One conductor of a four-arm helical antenna on a satellite. Two arms of this size and two smaller ones stand round a mast. Datum: the mast's axis, at the height of the lower holes.
- The lower end enters a radial 1.6 mm hole in a brass hub, 16 mm across, and is soldered there 3.7 mm from the axis.
- The upper end enters a like hole in an insulating tip, 66 mm higher and half a turn round, also to 3.7 mm from the axis. A cable is soldered to it.
- Between them the arm makes half a left-hand turn at a radius of 22.7 mm; this radius sets the antenna's phase.
- The arm is fixed below first, then sprung into the tip.
- −40 to 65 °C, in vacuum, with launch vibration.
- 300 a year.

The arm must conduct, take solder and spring open without staying bent. Phosphor bronze wire does all three, where soft copper would keep the bend. A diameter of 1.5 mm leaves 0.1 mm in the holes for solder or adhesive.

It is bent from one length, so there is no joint along the conductor. Ten bends make the shape: a tight one at each end, of 2.25 mm radius on the centreline, turns the wire from radial to rising, and eight gentle ones follow the half turn. Both ends run straight and radial, so they slide into their holes. A micrometre of gold keeps the surface clean for soldering. Left in the hub's thin joint, it would be over 4% of the solder by weight, and above 3% solder turns brittle and may crack in the launch vibration. So both ends, and the hub's gilt hole, are first tinned and the solder wicked off, which takes the gold with it.

The part in FreeCAD (millimetres):

```python
"""Long helix arm."""

import math
import FreeCAD as App
import Part
from FreeCAD import Vector

HELIX_END = 3.7
HELIX_PHASE = 0.03
HELIX_R = 22
HELIX_L = 66
HELIX_WIRE = 1.5


def sin(angle):
    return math.sin(math.radians(angle))


def cos(angle):
    return math.cos(math.radians(angle))


def wire_path(points, radii):
    """Straights and bends through corner points: (start, middle or None, end) of each."""
    runs, last = [], points[0]
    for a, b, c, radius in zip(points, points[1:], points[2:], radii):
        back, ahead = (a - b).normalize(), (c - b).normalize()
        half = back.getAngle(ahead) / 2
        leg = radius / math.tan(half)
        runs += [(last, None, b + back * leg), (b + back * leg, b + (back + ahead).normalize() * (radius / math.sin(half) - radius), b + ahead * leg)]
        last = b + ahead * leg
    return runs + [(last, None, points[-1])]


def helix_corners(radius, length, wire, inner):
    """One arm of a quadrifilar antenna: out from the hub, half a left-hand turn, and in again."""
    chords = 8
    step = 180 / chords
    turns = [(radius, 0), *[(radius / cos(step / 2), (k + 0.5) * step) for k in range(chords)], (radius, 180)]
    points = [Vector(inner, 0, 0), *[Vector(r * cos(a), -r * sin(a), length * a / 180) for r, a in turns], Vector(-inner, 0, length)]
    bend = radius + (length / math.pi) ** 2 / radius
    return points, [1.5 * wire, *[round(bend * (0.35 if k in (0, chords - 1) else 0.7)) for k in range(chords)], 1.5 * wire]


def helix_arm(radius, length, wire, inner):
    points, radii = helix_corners(radius, length, wire, inner)
    edges = []
    for start, middle, end in wire_path(points, radii):
        curve = Part.LineSegment(start, end) if middle is None else Part.Arc(start, middle, end)
        edges.append(curve.toShape())
    profile = Part.Wire([Part.makeCircle(wire / 2, points[0], Vector(1, 0, 0))])
    return Part.Wire(edges).makePipeShell([profile], True, False)


result = helix_arm(round(HELIX_R * (1 + HELIX_PHASE), 1), HELIX_L, HELIX_WIRE, HELIX_END)
Part.show(result)
```
